Each end of a cylinder's 40 mm bore (40.00 to 40.06 mm) needs a stopper that holds 8 bar and still lets air through from the end cap; with two in a cylinder, 3,000 are used a year. Measured from the barrel's end face, the piston comes as near as 19.5 mm inside, and outside the cap offers a round recess 44.1 mm across and 4 mm deep, with an 8 mm air hole opening within 10 mm of the bore's axis. On one side, a clamp plate lies flat on the end face and takes all the room beyond 15 mm from the axis. On that same side the bore is slotted along its whole length, and a polyurethane sealing band closes the slot, its hollow face completing the bore's round.

The stopper must seal twice, against the bore and against the cap, and a round part with two ring grooves does both. I turn it from 6061-T6 bar and mill the face groove and the flat.

The spigot is 39.85 mm across and 12 mm long, which leaves 7.5 mm to the piston. Its groove is 36 mm in diameter, so a 2.5 mm O-ring has 2.0 mm of room and is squeezed by a fifth. The flange, 44 mm across and 4 mm thick, is shut in between barrel and cap and needs no screws. A 2 mm ring in a groove 1.5 mm deep seals its face.

Air passes through a 10 mm hole, with a mouth 18 mm wide to meet a cap hole that lies off centre. The flat, 14.5 mm from the axis, clears the clamp plate by 0.5 mm and keeps the plug from turning. It leaves 1.8 mm outside the face groove.

The model, in CadQuery:

```python
"""Bore plug. Closes the bore under the sealing band. Its flange (z = 0 up) lies between barrel and cap, and its flat keeps it from turning."""

import cadquery as cq

PLUG_D, PLUG_L = 39.85, 12
PLUG_FLANGE_D, PLUG_FLANGE_T, PLUG_FLAT, PLUG_FLAT_DEPTH = 44, 4, 14.5, 4.2
PLUG_HOLE, PLUG_MOUTH, PLUG_MOUTH_DEPTH = 10, 18, 3
BORE_GROOVE = (36, 3.4)
FACE_GROOVE = (20, 25.4, 1.5)

r, groove_r, groove_z = PLUG_D / 2, BORE_GROOVE[0] / 2, -PLUG_L / 2
low, high = groove_z - BORE_GROOVE[1] / 2, groove_z + BORE_GROOVE[1] / 2

plug = (
    cq.Workplane("XZ")
    .polyline([
        (0, -PLUG_L), (r - 0.6, -PLUG_L), (r, 1.5 - PLUG_L), (r, low), (groove_r, low), (groove_r, high), (r, high), (r, 0),
        (PLUG_FLANGE_D / 2, 0), (PLUG_FLANGE_D / 2, PLUG_FLANGE_T - 0.5), (PLUG_FLANGE_D / 2 - 0.5, PLUG_FLANGE_T), (0, PLUG_FLANGE_T),
    ])
    .close()
    .revolve(360, (0, 0), (0, 1))
    .faces(">Z").workplane(origin=(0, 0, 0))
    .cboreHole(PLUG_HOLE, PLUG_MOUTH, PLUG_MOUTH_DEPTH)
    .faces(">Z").workplane(origin=(0, 0, 0))
    .circle(FACE_GROOVE[1] / 2)
    .circle(FACE_GROOVE[0] / 2)
    .cutBlind(-FACE_GROOVE[2])
)
flat = (
    cq.Workplane("XY")
    .box(PLUG_FLANGE_D, PLUG_FLANGE_D, PLUG_FLAT_DEPTH, centered=(True, False, False))
    .translate((0, PLUG_FLAT, PLUG_FLANGE_T - PLUG_FLAT_DEPTH))
)

result = plug.cut(flat)
```
